A camera cage tilts between a motor on one side and a free bearing on the other. This housing holds the free bearing on the end of its arm. Datum: the tilt axis and the cage clamp's face, with z outward and y forward.

- Bearing: 6803, 17 × 26 × 5 mm, at z = 8 to 13, on an axle with a 5 mm bore. The motor side locates the cage, so this bearing must be free to move along z.
- Arm: a carbon tube, 25 mm outside and 23 mm inside, parallel to y at z = 18. It ends at y = -22. Its angle and depth are set at assembly, when the cage has lined the housing up.
- A 3 mm cable comes out of the arm and goes into the axle's bore.
- The clamp turns below z = 2. A lug on it sweeps up to z = 4.8, out to 19.5 mm radius.
- Radial load about 40 N.
- 1,000 a year.

Since the housing is lined up by the cage, its joint to the arm has to turn and slide until it is locked. I give it a slit sleeve, 22 mm long, with one M3 pinch screw on the outer side. The tube enters 20 mm. The bore's floor is at y = -21, 1 mm in front of the tube's end: with the floor at y = -22 the tube would stand on it, and the housing could slide forward on the arm but not back. This leaves the floor 1 mm thick where it stands out above and below the bearing's housing. The sleeve starts 20 mm behind the tilt axis, just outside the lug's sweep.

It is milled from 6061, so that the bearing's seat and the sleeve's bore are cut true to each other. The seat is 26.02 mm for a 26 mm ring and 5.5 mm deep, so the bearing can float by 0.5 mm. Behind it, a 23 mm relief keeps the inner ring free.

The cable leaves the arm through a 7 mm hole at z = 20.5. It turns in a 10 mm well behind the bearing and goes down the axle. The well ends at z = 23.5, but the 7 mm hole sets the housing's depth: its top is at z = 24, under a 2 mm roof. The outer edges are cut off at 45°.

The part in FreeCAD (millimetres):

```python
"""Idler housing."""

import math
import FreeCAD as App
import Part
from FreeCAD import Vector

CLAMP_PLAY = 0.05  # clamp bores over their tubes
SLIP = 0.02
LEAD = 0.4  # lead-in chamfers
SLIT = 1.2
CLEAR = {2: 2.4, 2.5: 2.9, 3: 3.4, 4: 4.5}
COUNTERBORE = {2: 4.2, 2.5: 5.2, 3: 6.2, 4: 7.6}
EAR_AT, EAR_END = 17, 21  # pinch screw and tip of the ear, from the middle of a 25 mm tube
WAY_D = 7
SLEEVE_R = 14.5
ARM_X = (-137.5, 150)
ARM_D = 25
BEAM_EAR = 5
SMALL_BEARING = dict(bore=17, od=26, width=5, inner=19.9, z=(2.5, 32.4))
IDLER_D, IDLER_FACE, IDLER_RIM, IDLER_TOP = 32, 8, 16.5, 26
IDLER_SLEEVE, IDLER_FLOOR, IDLER_SCREW, IDLER_WAY = (-42, -20), -21, -35, 20.5  # the arm ends 1 mm behind the floor, so that the housing can slide both ways
CAGE_X = 10
CAGE_W = 210
UPRIGHT_X = (CAGE_X - CAGE_W / 2, CAGE_X + CAGE_W / 2)
TILT_CLAMP_FACE = 17
X, Y, Z = Vector(1, 0, 0), Vector(0, 1, 0), Vector(0, 0, 1)


def prism(corners, way):
    """A closed polygon extruded along way."""
    return Part.Face(Part.makePolygon(corners + corners[:1])).extrude(way)


def ear(side, radius, half, reach, at):
    """One side of a slit clamp, from its sleeve out to the tip of its ear."""
    slope = math.radians(30)
    root, tip = 3.2, 1  # fillet radii
    sin, cos = math.sin(slope), math.cos(slope)
    root_x = half + root
    root_z = (radius + root - root_x * sin) / cos
    turn = (math.pi / 2 - slope) / 2

    def point(x, z):
        return at + Vector(side * x, 0, z)

    flank = point(radius * sin, radius * cos)
    root_start = point(root_x - root * sin, root_z - root * cos)
    root_middle = point(root_x - root * math.cos(turn), root_z - root * math.sin(turn))
    root_end = point(half, root_z)
    tip_start = point(half, reach - tip)
    tip_middle = point(half - tip + tip * math.sqrt(0.5), reach - tip + tip * math.sqrt(0.5))
    tip_end = point(half - tip, reach)
    edges = [
        Part.LineSegment(flank, root_start).toShape(),
        Part.Arc(root_start, root_middle, root_end).toShape(),
        Part.LineSegment(root_end, tip_start).toShape(),
        Part.Arc(tip_start, tip_middle, tip_end).toShape(),
    ]
    return flank, edges, tip_end


def hole(mouth, way, d, depth, lead=0):
    """The cutter of a hole from its mouth along way, with a lead-in chamfer at the open end."""
    r = d / 2
    if not lead:
        return Part.makeCylinder(r, depth, mouth, way)
    chamfer = Part.makeCone(r + lead, r, lead, mouth, way)
    return chamfer.fuse(Part.makeCylinder(r, depth - lead, mouth + way * lead, way))


IDLER_ARM = ARM_X[1] - UPRIGHT_X[1] - TILT_CLAMP_FACE


def make_idler_housing():
    r, (rear, front) = IDLER_D / 2, IDLER_SLEEVE
    crown = r - (IDLER_TOP - IDLER_RIM)
    foot = crown + IDLER_TOP - IDLER_FACE  # the 45 degree slopes carried down to the face

    # bearing head, round at +y and sloped towards its top
    left, right = Vector(-r, 0, IDLER_FACE), Vector(r, 0, IDLER_FACE)
    head = Part.Face(Part.Wire([
        Part.Arc(right, Vector(0, r, IDLER_FACE), left).toShape(),
        Part.makeLine(left, Vector(-r, front, IDLER_FACE)),
        Part.makeLine(Vector(-r, front, IDLER_FACE), Vector(r, front, IDLER_FACE)),
        Part.makeLine(Vector(r, front, IDLER_FACE), right),
    ])).extrude(Z * (IDLER_TOP - IDLER_FACE))
    head = head.common(prism([
        Vector(-foot, front, IDLER_FACE),
        Vector(foot, front, IDLER_FACE),
        Vector(crown, front, IDLER_TOP),
        Vector(-crown, front, IDLER_TOP),
    ], Y * (IDLER_D - front)))
    head = head.common(prism([
        Vector(-IDLER_D, front, IDLER_FACE),
        Vector(-IDLER_D, foot, IDLER_FACE),
        Vector(-IDLER_D, crown, IDLER_TOP),
        Vector(-IDLER_D, front, IDLER_TOP),
    ], X * (2 * IDLER_D)))

    # clamp sleeve with its ears
    middle = Vector(0, rear, IDLER_ARM)
    flank_r, edges_r, tip_r = ear(1, SLEEVE_R, BEAM_EAR, EAR_END, middle)
    flank_l, edges_l, tip_l = ear(-1, SLEEVE_R, BEAM_EAR, EAR_END, middle)
    round_edge = Part.Arc(flank_l, middle - Z * SLEEVE_R, flank_r).toShape()
    profile = Part.Wire([round_edge] + edges_r + [Part.makeLine(tip_r, tip_l)] + edges_l[::-1])
    sleeve = Part.Face(profile).extrude(Y * (front - rear))

    housing = head.fuse(sleeve).removeSplitter()

    slit_z = IDLER_ARM + ARM_D / 2 - 1
    screw_z = IDLER_ARM + EAR_AT
    face = Vector(0, 0, IDLER_FACE)
    cutters = [
        hole(middle, Y, ARM_D + CLAMP_PLAY, IDLER_FLOOR - rear, LEAD),
        Part.makeBox(SLIT, front - rear, IDLER_ARM + EAR_END - slit_z, Vector(-SLIT / 2, rear, slit_z)),
        hole(Vector(SLEEVE_R, IDLER_SCREW, screw_z), -X, COUNTERBORE[3], SLEEVE_R - BEAM_EAR),
        hole(Vector(BEAM_EAR, IDLER_SCREW, screw_z), -X, CLEAR[3], BEAM_EAR),
        hole(Vector(0, IDLER_SCREW, screw_z), -X, 3, 10),
        hole(face, Z, SMALL_BEARING["od"] + SLIP, SMALL_BEARING["width"] + 0.5, LEAD),  # the bearing floats
        hole(face, Z, 23, SMALL_BEARING["width"] + 1.5),
        hole(face, Z, 10, IDLER_WAY + 3 - IDLER_FACE),  # way from the arm to the hollow axle
        hole(Vector(0, IDLER_FLOOR, IDLER_WAY), Y, WAY_D, -IDLER_FLOOR - 2),
    ]
    for cutter in cutters:
        housing = housing.cut(cutter)
    return housing.removeSplitter()


result = make_idler_housing()
Part.show(result)
```
